- Spans an egg table and carries a print carriage. 400 a year.
- Datum: front face, on the deck, mid width; Y rear, Z up, mm.
- Passing below: table 330 wide, eggs up to Z 99. Base sides: X ±250.
- Guide rail 420 long hangs with its seat at Y 18, Z 158; M3 holes every 25 from X −200.
- A carriage tongue, 30 wide, Z 142 to 145, leaves forwards and travels ±168.3.
- Motor screws, 31 square about X −224.5, Z 128, need a key from the front.
- Idler block: two M4 at X 232, Z 128 ± 12.5, adjustable 3 in and 7 out; M4 pull screw through the right end at Y 17, Z 128.
- Switch: two M2, 9.5 apart, at X −165.5, Z 129.
- Side plates: M4 at Y 18, Z 10 and 38.
- Rear cover at Y 36, eight M3.
- Loads: carriage 7 N, 70 ahead of the rail; 140 N when lifted; 150 N at the tongue's stop.

A portal folded back from its front face gives beam and legs in one piece, with no joint to align. I use 2 mm DC01, 36 deep, with the corner flaps welded and ground before powder coating.

The opening is 440 × 107: 8 mm over the tallest egg, and legs 30 wide. The height of 160 puts the rail under the top flange, where dust does not settle on its running face. Five clinch nuts at 100 pitch meet every fourth rail hole. The rail seat stays uncoated.

The tongue sweeps 336.6 + 30 = 366.6 mm, so the slot is 370 × 10. It leaves 29 mm of sheet below and 14 above, backed by the flange.

Two 14 mm slots guide the idler block's lock screws, and four 7 mm holes admit the motor key. Lips at the rear of the top and sides take the cover's nuts; the underside stays open for assembly.

The part in build123d (millimetres):

```python
"""Bridge."""

import math
from functools import cache
from build123d import *

LEFT = (-1, 0, 0)
BACK = (0, 1, 0)
FRONT = (0, -1, 0)
UP = (0, 0, 1)
DOWN = (0, 0, -1)
SIDES = (-1, 1)
STANDING = (Align.CENTER, Align.CENTER, Align.MIN)
THICK = 2
SEAM = 0.2  # root gap at the corners of base, bridge and table, which are TIG welded shut and ground flush before coating; no weld metal is drawn
RELIEF = 1  # where a leg's flange ends; the weld fills it
CLEAR = {2: 2.4, 3: 3.4, 4: 4.5, 5: 5.5}  # clearance holes
CLINCH = {3: (4.2, 6.3, 1.5), 4: (5.4, 7.9, 2), 5: (6.4, 8.7, 2)}  # self-clinching nuts: hole, body, height
BASE = 500
MOTOR_P = 31
SWITCH_P = 9.5
BRIDGE_H = 160
BRIDGE_D = 36
BRIDGE_CHAMFER = 11
BRIDGE_LIP = 16
LEG_W, OPENING_H = 30, 107
BRIDGE_MID = BRIDGE_D / 2
BEAM_SLOT_L, BEAM_SLOT_H, BEAM_SLOT_Z = 370, 10, 141
X_MOTOR = -224.5
X_AXIS_Z = 128
ACCESS_D = 7
LOCK_P = 25
LOCK_SLOT_X = 234
LOCK_SLOT_L = 14
TENSION_Y, X_SWITCH = 17, (-165.5, 129)
LIP_SCREW = 10.5  # from the outside to the cover's screws
BRIDGE_COVER_HOLES = [(x, BRIDGE_H - LIP_SCREW) for x in (-165, -55, 55, 165)] + [(i * (BASE / 2 - LIP_SCREW), z) for i in SIDES for z in (22, 94)]
TEE_LEG_HOLES = [(0, 10), (0, 38)]
X_RAIL_SCREWS = (-200, -100, 0, 100, 200)


def aim(at, z, x=None):
    """A place whose z axis points along z."""
    return Location(Plane(at, x_dir=x, z_dir=z))


def holes(d, depth, along, mouths):
    """Plain holes from their mouths along one direction."""
    with Locations(*[aim(mouth, along) for mouth in mouths]):
        Cylinder(d / 2, depth, align=STANDING, mode=Mode.SUBTRACT)


def profile(corners, plane=Plane.XY):
    """A sketch through corners (x, y), or (x, y, radius) where they are rounded."""
    turning = sum(a[0] * b[1] - b[0] * a[1] for a, b in zip(corners, corners[1:] + corners[:1]))
    with BuildSketch(plane) as outline:
        Polygon(*[c[:2] for c in corners[::1 if turning > 0 else -1]], align=None)
        for x, y, radius in (c for c in corners if len(c) == 3):
            fillet(outline.vertices().sort_by_distance((x, y, 0))[0], radius)
    return outline.sketch


def mirrored(half):
    """The corners of an outline that is symmetric in x."""
    return half + [(-c[0], *c[1:]) for c in half[::-1]]


def sheet_edge(at, out, inside):
    """The edge where a flat ends: its middle on the outer face, the way out of the flat, and the side that it folds to."""
    return Plane(at, x_dir=Vector(out).cross(Vector(inside)), z_dir=inside)


def after_bend(edge, t, angle):
    """The plane of the leg that follows a bend on that edge."""
    return Plane(edge.location * Pos(0, 0, 2 * t) * Rot(angle, 0, 0) * Pos(0, 0, -2 * t))


def bend(edge, width, t, angle=90):
    """A bend on a sheet's edge; gives the plane of the leg that follows."""
    section = Plane(edge.location * Pos(0, 0, t / 2) * Rot(90, 0, 0)) * Face.make_rect(width, t)
    revolve(section, Axis(edge.from_local_coords((0, 0, 2 * t)), edge.x_dir), angle)
    return after_bend(edge, t, angle)


def leg(root, width, length, t, corner=0):
    """A rectangular flat after a bend; gives its far edge."""
    tip = (width / 2, length, corner) if corner else (width / 2, length)
    extrude(profile(mirrored([(width / 2, 0), tip]), root), t)
    return Plane(root.location * Pos(0, length, 0))


@cache
def make_bridge():
    """One blank, folded back from the portal face. Origin: that face, on the deck, in the middle."""
    r, outer, inner, shoulder = 2 * THICK, BASE / 2, BASE / 2 - LEG_W, BASE / 2 - BRIDGE_CHAMFER
    setback = r * math.tan(math.radians(22.5))
    top_end, depth, skirt = shoulder - setback, BRIDGE_D - r, 8
    side_h = BRIDGE_H - BRIDGE_CHAMFER - setback - skirt - SEAM
    flap = BRIDGE_D - THICK - SEAM  # the corner flaps reach forward to the face

    def flange_with_lips(root, width, lips):
        leg(root, width, depth, THICK)
        for middle, length in lips:  # for the rear cover
            at = Plane(root.location * Pos(middle, depth - r, 0))
            extrude(profile(mirrored([(length / 2, 0), (length / 2, -THICK), (length / 2 + THICK, -THICK), (length / 2 + THICK, r)]), at), THICK, mode=Mode.SUBTRACT)
            leg(bend(at, length, THICK), length, BRIDGE_LIP - r, THICK, 2)

    with BuildPart() as bridge:
        face = [(inner, OPENING_H, 1), (inner, 0), (outer - r, 0),
                (outer - r, side_h), (outer - r - RELIEF, side_h), (outer - r - RELIEF, side_h + RELIEF), (outer, side_h + RELIEF),
                (outer, BRIDGE_H - BRIDGE_CHAMFER, r), (shoulder + THICK, BRIDGE_H - THICK), (top_end + SEAM, BRIDGE_H - THICK), (top_end + SEAM, BRIDGE_H - r)]
        extrude(profile(mirrored(face), Plane.XZ), -THICK)
        top = bend(sheet_edge((0, 0, BRIDGE_H - r), UP, BACK), 2 * top_end, THICK)
        flange_with_lips(top, 2 * top_end, [(0, 350)])
        for i in SIDES:
            root = bend(sheet_edge((i * top_end, BRIDGE_D - (depth - SEAM) / 2, BRIDGE_H), (i, 0, 0), DOWN), depth - SEAM, THICK, 45)  # round the chamfered corner
            edge = leg(Plane(Pos(0, (depth - SEAM - flap) / 2, 0) * root.location), flap, BRIDGE_CHAMFER * math.sqrt(2) - 2 * setback, THICK)
            leg(bend(edge, flap, THICK, 45), flap, skirt, THICK)
            side = bend(sheet_edge((i * (outer - r), 0, side_h / 2), (i, 0, 0), BACK), side_h, THICK)
            flange_with_lips(side, side_h, [(i * (z - side_h / 2), 20) for x, z in BRIDGE_COVER_HOLES if x * i > inner])
            holes(CLINCH[4][0], THICK, (-i, 0, 0), [(i * outer, BRIDGE_MID + y, z) for y, z in TEE_LEG_HOLES])
        with BuildSketch(Plane.XZ):
            with Locations((0, BEAM_SLOT_Z)):
                Rectangle(BEAM_SLOT_L, BEAM_SLOT_H)
            with Locations((LOCK_SLOT_X, X_AXIS_Z)), GridLocations(1, LOCK_P, 1, 2):
                SlotOverall(LOCK_SLOT_L, CLEAR[4])
            with Locations((X_MOTOR, X_AXIS_Z)), GridLocations(MOTOR_P, MOTOR_P, 2, 2):  # a driver reaches the motor's screws
                Circle(ACCESS_D / 2)
            with Locations(X_SWITCH), GridLocations(SWITCH_P, 1, 2, 1):
                Circle(1)
        extrude(amount=-THICK, mode=Mode.SUBTRACT)
        holes(CLINCH[3][0], THICK, DOWN, [(x, BRIDGE_MID, BRIDGE_H) for x in X_RAIL_SCREWS])
        holes(CLINCH[3][0], THICK, FRONT, [(x, BRIDGE_D, z) for x, z in BRIDGE_COVER_HOLES])
        holes(CLEAR[4], THICK, LEFT, [(outer, TENSION_Y, X_AXIS_Z)])
    return bridge.part


result = make_bridge()
```
